This piston drives a gripper through a rod, in a 26 mm hard anodised bore. Heights are along the bore.

- Stroke 15.3 mm between landing faces 29.5 mm apart. A bumper, 21 × 14.3 × 2 mm, is carried underneath and lands on the lower face, which has a well 16.5 mm across and 1.6 mm deep.
- The upper landing face surrounds a nose, 15.5 mm across, that projects 2.2 mm towards the piston.
- To carry: double-acting seal 26 × 20 × 2.25 mm; split guide ring 2.5 × 1.55 mm; split magnet ring 25.5 × 19.5 × 3 mm, for switches outside.
- Rod: 7.97 mm, flat end tapering to 7 mm, M4 thread inside; an O-ring 8 × 1 mm must seal the joint.
- Loads at 8 bar: 425 N up, 385 N down, 280 N sideways on the guide ring.
- The piston's metal must not touch the bore.
- 3,000 a year.

A light moving part with five round grooves calls for turning: 6061-T6 bar, anodised. Crown, rim grooves and rod socket come from one chucking, so they share an axis.

The rim is 25.6 mm, 0.2 mm clear of the bore all round, and only the guide ring and seal touch. From the foot upward come guide ring, seal and magnet, with 1 mm lands between them. With the bumper's neck and a 1 mm bead below, the height is 15.2 mm, which gives the stroke asked for.

A recess in the crown, 16.5 mm across and 2.8 mm deep, takes the nose with 0.6 mm to spare. The bead has the same room in the well.

The rod stands in an 8 mm socket 5 mm deep, drawn down by an M4 screw whose head is sunk into the foot. The O-ring's groove is 9.6 mm across, which squeezes it by about 19 %. Between screw head and rod 2.6 mm of metal remains.

The model, in CadQuery:

```python
"""Piston."""

import cadquery as cq

CLEARANCE = {3: 3.4, 4: 4.5}
LEAD_IN = 0.3
BORE = 26
BUMPER_T = 2
NECK_D, BEAD_D, BEAD_H = 14.5, 15.5, 1
PISTON_D, PISTON_LAND = 25.6, 1  # only the guide ring and the seal touch the bore
GUIDE_ROOT, GUIDE_GROOVE = 22.85, 2.5
SEAL_ROOT, SEAL_GROOVE = 20, 2.5
MAGNET_ROOT, MAGNET_GROOVE = 19.4, 3.2
RECESS_D, RECESS_H = 16.5, 2.8  # room in the crown for the upper landing face's nose
PISTON_SCREW = 4
PISTON_SINK_D = 7.5
PISTON_SINK_H = 4.8
SOCKET_D, SOCKET_H = 8, 5
JOINT_ROOT, JOINT_GROOVE, JOINT_LAND = 9.6, 1.4, 1.2
ROD_TIP_D = 7
RIM_Z = BEAD_H + BUMPER_T
GUIDE_Z = RIM_Z + PISTON_LAND
SEAL_Z = GUIDE_Z + GUIDE_GROOVE + PISTON_LAND
MAGNET_Z = SEAL_Z + SEAL_GROOVE + PISTON_LAND
PISTON_H = MAGNET_Z + MAGNET_GROOVE + PISTON_LAND
SOCKET_TOP = PISTON_H - RECESS_H
JOINT_Z = SOCKET_TOP - JOINT_LAND - JOINT_GROOVE
RIM_GROOVES = [(GUIDE_ROOT, GUIDE_Z, GUIDE_GROOVE), (SEAL_ROOT, SEAL_Z, SEAL_GROOVE), (MAGNET_ROOT, MAGNET_Z, MAGNET_GROOVE)]


def turned(profile):
    """The solid that a closed list of (radius, z) sweeps about Z."""
    return cq.Workplane("XZ").polyline(profile).close().revolve(360, (0, 0, 0), (0, 1, 0))


def groove(root, z, width, rim):
    """The ring that a grooving tool takes out, between two diameters."""
    return turned([(root / 2, z), (rim / 2, z), (rim / 2, z + width), (root / 2, z + width)])


r, bead, socket, c = PISTON_D / 2, BEAD_D / 2, SOCKET_D / 2, LEAD_IN
# foot and rim, the crown's recess and the rod's socket
piston = turned([(0, 0), (bead - c, 0), (bead, c), (bead, RIM_Z), (r - c, RIM_Z), (r, RIM_Z + c), (r, PISTON_H - c), (r - c, PISTON_H),
                 (RECESS_D / 2 + c, PISTON_H), (RECESS_D / 2, PISTON_H - c), (RECESS_D / 2, SOCKET_TOP), (socket + c, SOCKET_TOP),
                 (socket, SOCKET_TOP - c), (socket, SOCKET_TOP - SOCKET_H), (0, SOCKET_TOP - SOCKET_H)])
# grooves for the bumper, the guide ring, the seal and the magnet, and inside for the joint's seal
for root, z, width in ((NECK_D, BEAD_H, BUMPER_T), *RIM_GROOVES):
    piston = piston.cut(groove(root, z, width, BORE))
piston = piston.cut(groove(JOINT_ROOT, JOINT_Z, JOINT_GROOVE, ROD_TIP_D))
piston = piston.faces("<Z").workplane(origin=(0, 0, 0)).cboreHole(CLEARANCE[PISTON_SCREW], PISTON_SINK_D, PISTON_SINK_H)

result = piston
```
